Behind a server's fans, 30 l/s of air at up to 55 °C must go through two processor heat sinks and not over or round them. Heights are from the chassis floor, x from the centre, y from the fan wall's rear face. The sinks are 78 mm wide, 108 mm long and 66.5 mm high, centred at x −42 and 126, y 99. Memory modules 40.7 mm high stand in rows on both sides of each. The circuit board spans x −129 to 213. The cover's underside is at 84.8 mm, with lengthwise beads at x 205, one up to y 137 and one from y 142 on, and a recess of 25 x 28 mm at x 149, y 28, all down to 84.3 mm. The floor has slots of 2.4 x 8.4 mm at x −133 and 217, y 37 and 147. Free room ends at x −144 and 223 and at y 178. On the left, cables up to 9 mm thick run between x −144 and −134, and behind y 159 a flange 1 mm high lies on the floor up to x −134.2. On the right, a ribbon cable runs between x 220 and the wall. Memory is changed in service, so the piece must come off by hand. 20,000 a year.

It is a tunnel with open ends, moulded in PC-ABS V0 with 2 mm walls. The roof runs 2.5 mm above the heat sinks. The sides and the open ends lean by 3°, so the mould can shut on the ends and the piece releases upward.

Air would rather go over the low memory than through the fins. Three baffles therefore hang from the roof beside the sinks, down to 44 mm, which leaves 3.3 mm over the modules. A rib across the front of the roof rises to 84.4 mm, or 83.9 mm under the cover's bead, and closes the way above the shroud.

No fastener is needed. Four feet, 2 x 8 mm, drop 1 mm into the floor's slots and locate it. If the air lifts it, the front rib and the grip meet the cover after 0.4 mm. For this both ribs rise to 84.4 mm, but the front one only to 83.9 mm from x 201 to its right end, under the bead. At 83.9 mm throughout, its left end and the grip would meet the flat cover only after 0.9 mm, which would leave the left front foot less than 0.1 mm in its slot and let the left rear one out. As it is, no foot can rise by more than 0.7 mm. With the cover off, a 60 mm rib in the middle of the roof serves as the grip.

The part in FreeCAD (millimetres):

```python
"""Air shroud.

y = 0 lies 453 mm ahead of the fan wall's rear face, z = 0 lies 1 mm below the floor's upper face.
"""

import math

import FreeCAD as App
import Part
from FreeCAD import Vector

T = 1
CPUS = (-42, 126)
CPU_Y = 552
SHROUD_X, SHROUD_Y, SHROUD_Z, SHROUD_TOP = (-134, 218), (456, 626), 70, 85.4
SHROUD_TABS = [(x, y) for x in (SHROUD_X[0] + 1, SHROUD_X[1] - 1) for y in (490, 600)]
BEAD_X, BEAD_DIP = 201, 0.5  # from here to its right end the front rib is lower
COVE = 0.8


def about(middle, size):
    return middle - size / 2, middle + size / 2


def pad(span, u, v, draft):
    """A block from span[0] to span[1] in z; it narrows on the way."""
    start, end = span
    inset = abs(end - start) * math.tan(math.radians(draft))

    def outline(low, high):
        return [(low, start), (high, start), (high - inset, end), (low + inset, end)]

    def prism(points, direction):
        return Part.Face(Part.makePolygon(points + points[:1])).extrude(direction)

    across = prism(
        [Vector(x, v[0] - 1, z) for x, z in outline(*u)], Vector(0, v[1] - v[0] + 2, 0)
    )
    along = prism(
        [Vector(u[0] - 1, y, z) for y, z in outline(*v)], Vector(u[1] - u[0] + 2, 0, 0)
    )
    return across.common(along)


def within(shape, low, high):
    """Selects the edges that lie wholly in a box."""
    box = App.BoundBox(*low, *high)
    return [edge for edge in shape.Edges if box.isInside(edge.BoundBox)]


def along_y(shape, z):
    """Selects the edges that run along y at a height."""
    return [
        edge
        for edge in shape.Edges
        if edge.BoundBox.XLength < 0.01
        and abs(edge.BoundBox.ZMin - z) < 0.01
        and abs(edge.BoundBox.ZMax - z) < 0.01
    ]


(left, right), (front, back), top, lean = SHROUD_X, SHROUD_Y, SHROUD_Z + 2, 4
mid_x = (left + right) / 2

# the mould shuts on its leaning ends
shroud = pad((T, top), SHROUD_X, SHROUD_Y, 3)
shroud = shroud.cut(pad((T, SHROUD_Z), (left + 2, right - 2), (front - 1, back + 1), 3))
shroud = shroud.makeFillet(1, along_y(shroud, SHROUD_Z))
shroud = shroud.makeFillet(3, along_y(shroud, top))

# closes the way over it
rib_y = front + lean + 2
shroud = shroud.fuse(
    pad((top, SHROUD_TOP), (left + lean + 4, right - lean - 4), about(rib_y, 2), 0.6)
)
shroud = shroud.makeFillet(
    COVE,
    within(shroud, (left + 7, rib_y - 1.9, top - 0.1), (right - 7, rib_y + 1.9, top + 0.1)),
)

# clears the cover's bead
shroud = shroud.cut(
    pad((SHROUD_TOP + 1, SHROUD_TOP - BEAD_DIP), (BEAD_X, right), about(rib_y, 4), 0.6)
)

# baffles over the memory
baffle_y = CPU_Y - 38
for span in (
    (left + lean - 0.2, CPUS[0] - 41),
    (CPUS[0] + 41, CPUS[1] - 41),
    (CPUS[1] + 41, right - lean + 0.2),
):
    shroud = shroud.fuse(pad((SHROUD_Z, 45), span, about(baffle_y, 2), 0.6))
under_top = within(
    shroud,
    (left + 6, baffle_y - 2, SHROUD_Z - 0.1),
    (right - 6, baffle_y + 2, SHROUD_Z + 0.1),
)
left_wall = within(
    shroud, (left + 3, baffle_y - 2, 44), (left + 7, baffle_y + 2, SHROUD_Z + 1)
)
right_wall = within(
    shroud, (right - 7, baffle_y - 2, 44), (right - 3, baffle_y + 2, SHROUD_Z + 1)
)
shroud = shroud.makeFillet(COVE, under_top + left_wall + right_wall)

# grip
shroud = shroud.fuse(pad((top, SHROUD_TOP), about(mid_x, 60), about(CPU_Y, 2), 0.6))
shroud = shroud.makeFillet(
    COVE,
    within(shroud, (mid_x - 31, CPU_Y - 2, top - 0.1), (mid_x + 31, CPU_Y + 2, top + 0.1)),
)
rod_height = SHROUD_TOP - top
rod = Part.makeCone(
    4.4 / 2,
    4.4 / 2 - rod_height * math.tan(math.radians(1)),
    rod_height,
    Vector(mid_x, CPU_Y, top),
)
shroud = shroud.fuse(rod)

tabs = [Part.makeBox(2, 8, T, Vector(x - 1, y - 4, 0)) for x, y in SHROUD_TABS]
result = shroud.multiFuse(tabs).removeSplitter()
Part.show(result)
```
